Under two glowing quartz tubes, 10 mm thick, at y = ±19 and height 113.5, this piece throws their heat upward to a spinning sugar dish; heights are from the table, x and y from the spindle axis, and 100,000 are made a year. It fits between two upright holders with inner faces at x = ±44 and takes M3 screws through them at y = ±8, height 98.5, while a 9 mm shaft turns through its middle and a fan of 36 mm radius below reaches height 91 and blows air up through it. Drips must miss four air windows in the frame below, which with their dams lie 22 to 41.4 mm from the axis and more than 13 mm from the line y = 0, and no 8 mm ball may pass down beside a guard whose edges lie at y = ±36, height 121.5, inside a shroud mouth of radius 60.5 at height 124.

A bright sheet both reflects and carries, so I stamp it from 0.8 mm aluminised steel DX51D+AS in a progressive die. How long the coating stays bright this close to the tubes has to be tested.

The flat middle lies at height 104, 3.7 mm below the glass. From y = ±22 two wings rise at 30° for 36.5 mm. They turn sideways heat upward and also close the gaps: 7.4 mm is left to the guard's edge and about 7 mm to the shroud's mouth.

A 16 mm hole clears the shaft by 3.5 mm. Four slots, 24 × 4 mm, let air up between the tubes. They stay within 7 mm of the centre line, so drips through them fall where they should. Drips off the plate's open ends, beside the flanges, or past the wing tips land about 44 mm or more from the axis, outside the windows.

Flanges 26 mm wide fold down at both ends against the holders. Drawn collars in them carry the M3 threads, so no nuts are needed in the narrow space behind.

CAD program (CadQuery, mm):

```python
"""Heater seat."""

import math
import cadquery as cq

HEATER_T = 0.8
BEND_R = 1
HOLDER_X = 44
CORNER_R = 2
SEAT_Z, SEAT_HALF, SEAT_X, WING_L, WING_ANGLE, WING_CORNER_R = 104, 22, 42, 36.5, 30, 12  # no finger passes between wing and guard or shroud
FLANGE_W, FLANGE_Z, SEAT_HOLE_Y, SEAT_HOLE_Z = 26, 94, 8, 98.5
AIR_SLOT_L, AIR_SLOT_W, AIR_SLOT_X, AIR_SLOT_Y, SPINDLE_HOLE = 24, 4, 24, 5, 16
SCREW_D, THREAD_COLLAR_H = 3, 1  # M3, in collars drawn from the sheet

# Seat plate with a sloping wing at each end
z = SEAT_Z + HEATER_T / 2
angle = math.radians(WING_ANGLE)
out, up = WING_L * math.cos(angle), WING_L * math.sin(angle)
tip_y, tip_z = HEATER_T / 2 * math.sin(angle), HEATER_T / 2 * math.cos(angle)
miter = HEATER_T / 2 * math.tan(angle / 2)
right = [
    (SEAT_HALF + miter, SEAT_Z),
    (SEAT_HALF + out + tip_y, z + up - tip_z),
    (SEAT_HALF + out - tip_y, z + up + tip_z),
    (SEAT_HALF - miter, SEAT_Z + HEATER_T),
]
left = [(-y, h) for y, h in reversed(right)]
seat = cq.Workplane("YZ").polyline(right + left).close().extrude(SEAT_X, both=True)
for level, radius in ((SEAT_Z, BEND_R + HEATER_T), (SEAT_Z + HEATER_T, BEND_R)):
    seat = seat.edges("|X").filter(lambda e: abs(e.Center().z - level) < 0.01).fillet(radius)
seat = seat.edges("#X").edges(">Z").fillet(WING_CORNER_R)

# Flanges bent down between the tube holders, against their inner faces
inside = (
    cq.Workplane("XY", origin=(0, 0, FLANGE_Z))
    .rect(2 * (HOLDER_X - HEATER_T), FLANGE_W)
    .extrude(SEAT_Z - FLANGE_Z)
    .edges("|Y and >Z")
    .fillet(BEND_R)
)
flanges = (
    cq.Workplane("XY", origin=(0, 0, FLANGE_Z))
    .rect(2 * HOLDER_X, FLANGE_W)
    .extrude(SEAT_Z + HEATER_T - FLANGE_Z)
    .edges("|Y and >Z")
    .fillet(BEND_R + HEATER_T)
    .cut(inside)
    .edges("|X")
    .edges("<Z")
    .fillet(CORNER_R)
)

# Spindle hole and air slots
openings = (
    cq.Workplane("XY", origin=(0, 0, SEAT_Z))
    .circle(SPINDLE_HOLE / 2)
    .rarray(2 * AIR_SLOT_X, 2 * AIR_SLOT_Y, 2, 2)
    .slot2D(AIR_SLOT_L, AIR_SLOT_W)
    .extrude(HEATER_T)
)

# Threaded collars on the inside of the flanges
screws = [(-SEAT_HOLE_Y, SEAT_HOLE_Z), (SEAT_HOLE_Y, SEAT_HOLE_Z)]
collars = (
    cq.Workplane("YZ", origin=(HOLDER_X, 0, 0))
    .pushPoints(screws)
    .circle((SCREW_D + HEATER_T) / 2)
    .extrude(-(HEATER_T + THREAD_COLLAR_H))
)
screw_holes = cq.Workplane("YZ").pushPoints(screws).circle(SCREW_D / 2).extrude(HOLDER_X, both=True)

result = (
    seat.union(flanges)
    .cut(openings)
    .union(collars)
    .union(collars.mirror("YZ"))
    .cut(screw_holes)
)
```
